To change the battery of a small insect-borne pack, the user draws a pouch cell sideways out of its tray, and needs something to grip that also shields the foil from the chip above. With the datum at the middle of the pouch's top face, which is 17 mm long and 15 mm wide with rounded edges, the chip is 0.8 mm above, and a bar across the tray's mouth leaves 0.3 mm from 6.4 to 8.1 mm out. Beyond it a hinged board, which is lifted level to let the cell out, otherwise hangs at 57° below level, its inner face running from 9.1 mm out and 1.2 mm up to 13.0 mm out and 4.8 mm down; drawing the cell takes about 3 N, and 100 packs a year need one each.

Everything has to pass a 0.3 mm gap, so I use self-adhesive PET film 0.1 mm thick. The shield is 14 x 12 mm, which stays on the flat of the pouch and off its rounded edges.

The grip is part of the same film: a tab 6 mm wide that runs out under the bar to 7.6 mm, turns down through 60° at 1 mm radius and goes on for 8 mm. It hangs almost parallel to the board and ends about 7.4 mm below the pouch's top, so 2.6 mm shows below the board's edge for tweezers. At 3 N the tab carries 3 / (6 x 0.1) = 5 MPa, little for PET.

Where tab and shield meet, the corners have 0.5 mm radius so that a tear is less likely to start there. The outline is cut by laser, the tab keeps its liner so that it doesn't stick, and the fold is set warm over a rod.

CAD program (CadQuery, mm):

```python
"""Cell tape."""

import cadquery as cq

TAPE_SIZE, TAPE_R = (14, 12, 0.1), 0.5  # stuck on the pouch, which it shields from the parts above
PULL_W, PULL_L, PULL_Y, PULL_R, PULL_FOLD = 6, 8, 7.6, 1, 60  # the tape's end is the pull tab, and hangs inside the sloping board


def tape_cover(tab_end):
    """The tape in the flat, from the middle of the pouch, with its tab out to that y."""
    length, width, thickness = TAPE_SIZE
    tab = cq.Workplane("XY").box(PULL_W, tab_end, thickness, centered=(True, False, False))
    return (
        cq.Workplane("XY")
        .box(length, width, thickness, centered=(True, True, False))
        .union(tab)
        .edges("|Z and (not >Y)")
        .fillet(TAPE_R)
    )


bend = (0, PULL_Y, -PULL_R), (-1, PULL_Y, -PULL_R)
fold = (
    cq.Workplane("XZ", origin=(0, PULL_Y, 0))
    .center(0, TAPE_SIZE[2] / 2)
    .rect(PULL_W, TAPE_SIZE[2])
    .revolve(PULL_FOLD, (0, -PULL_R - TAPE_SIZE[2] / 2), (-1, -PULL_R - TAPE_SIZE[2] / 2))
)
end = (
    cq.Workplane("XY")
    .box(PULL_W, PULL_L, TAPE_SIZE[2], centered=(True, False, False))
    .translate((0, PULL_Y, 0))
    .rotate(*bend, PULL_FOLD)
)
tape = tape_cover(PULL_Y).union(fold).union(end)

result = tape
```
